Design the part of a server's drive carrier that holds the drive. y runs back from the rack's face, z up from the server's underside.
- Drive: 2.5-inch, 69.85 high as it stands upright, 100.45 long, 15 thick, from y = 20.4 to 120.85, centred at z = 46.4. M3 threads in its underside at y = 30.25 and 106.85, z = 15.54 and 77.26.
- Bay: 16.2 between guides, which touch only the top and bottom 4 mm; 72.3 between floor and roof.
- Plastic front piece: two 2.4 mm pegs at (y, z) = (8, 18) and (12, 68.8), to be melted over. It reaches back to y = 19.4.
- Lever pin, 2 mm, at (2, 78); its free end needs support.
- Drives give off up to 25 W and need air.
- It is pushed in blind, by hand.
- 72,000 a year.

The bay leaves 1.2 mm beside a 15 mm drive, so the sheet has to be thin: 0.8 mm galvanised steel, 15.8 mm over all with the drive in it. At 72,000 a year it comes from a progressive die.

It is a channel 71.8 mm high, with 0.5 mm of play in the bay and 0.35 mm round the drive. The die coins the bends to 0.2 mm inside, so that the drive lies flat: a 0.8 mm radius would catch its square edges and hold it 0.3 mm off the web, which makes 16.1 mm over all in a 16.2 mm bay. Both flanges run on, bends included, to y = 122.8, short of the cage's rear edge at y = 124, and each has both rear corners cut 1.8 mm at 45° to find the guides. The cuts begin at y = 121, just behind the drive; if the flanges stopped at y = 120 like the web, the drive's square end would stand 0.85 mm out behind them and meet the guides first. The web can't run on with them, as the backplane's screws reach forward to y = 121.4. A 64 x 44 mm window in the web lets air reach the drive's underside.

A flat tongue runs forward to y = -2. It takes the two pegs in countersunk holes, so the melted heads lie flush, and holds the pin's end in a 2.1 mm hole.

The drive's screw holes are countersunk too, since a proud head would scrape the guides. In such thin sheet the sink is only 4.3 mm across, so the screws must have small heads.

The part in CadQuery (millimetres):

```python
"""Tray."""

import cadquery as cq

RELIEF = 1.5
CARRIER_W = 15.9
FACE_Y = -4
CAGE_Z = 46.4
DRIVE = (15, 100.45, 69.85)
DRIVE_Y = 20.4
DRIVE_HOLES = [(DRIVE_Y + DRIVE[1] - y, CAGE_Z + z) for y in (14, 90.6) for z in (-30.86, 30.86)]
TRAY_T, TRAY_H, TRAY_Y = 0.8, 71.8, (21, 120)
BEND_R = 0.2  # inside, coined, so that the drive lies flat
FLANGE_END, LEAD_IN = 122.8, 1.8  # the flanges run on behind the drive
PIVOT = (2, 78)
PIN_D = 2
POSTS = [(8, 18), (12, 68.8)]
PEG_D = 2.4
PEG_SINK = 3.4

x, low = CARRIER_W / 2, CAGE_Z - TRAY_H / 2
edge = x - TRAY_T - DRIVE[0]
length = FLANGE_END - TRAY_Y[0]

channel = (
    cq.Workplane("XY", origin=(edge, TRAY_Y[0], low))
    .box(DRIVE[0] + TRAY_T, length, TRAY_H, centered=False)
    .edges("|Y and >X")
    .fillet(BEND_R + TRAY_T)
)
inside = (
    cq.Workplane("XY", origin=(edge, TRAY_Y[0], low + TRAY_T))
    .box(DRIVE[0], length, TRAY_H - 2 * TRAY_T, centered=False)
    .edges("|Y and >X")
    .fillet(BEND_R)
)

front, back = FACE_Y + 2, TRAY_Y[0] - RELIEF
tab = (
    cq.Workplane("YZ", origin=(x - TRAY_T, 0, 0))
    .moveTo((front + back) / 2, CAGE_Z)
    .rect(back - front, TRAY_H - 0.8)
    .extrude(TRAY_T)
    .moveTo(TRAY_Y[0] / 2, CAGE_Z)
    .rect(TRAY_Y[0], TRAY_H - 4.4)
    .extrude(TRAY_T)
)

window = (
    cq.Workplane("YZ")
    .moveTo(sum(TRAY_Y) / 2, CAGE_Z)
    .rect(64, 44)
    .extrude(x)
    .edges("|X")
    .fillet(5)
)
web_end = (  # between the bends, the web stops short of the flanges
    cq.Workplane("XY", origin=(x, FLANGE_END, CAGE_Z))
    .box(4, 2 * (FLANGE_END - TRAY_Y[1]), TRAY_H - 2 * (BEND_R + TRAY_T))
)
lead_in = (  # both rear corners of each flange; the cutters stand 1 mm outside
    cq.Workplane("XY")
    .pushPoints([(edge - 1, FLANGE_END + 1), (x + 1, FLANGE_END + 1)])
    .polygon(4, 2 * (LEAD_IN + 2))
    .extrude(2 * CAGE_Z)
)

tray = channel.cut(inside).union(tab).cut(window).cut(web_end).cut(lead_in)

outer_face = cq.Workplane("YZ", origin=(x, 0, 0))
result = (
    tray.copyWorkplane(outer_face)
    .pushPoints([PIVOT])
    .hole(PIN_D + 0.1)
    .copyWorkplane(outer_face)
    .pushPoints(DRIVE_HOLES)
    .cskHole(3.2, 4.3, 90)
    .copyWorkplane(outer_face)
    .pushPoints(POSTS)
    .cskHole(PEG_D + 0.1, PEG_SINK, 90)
)
```
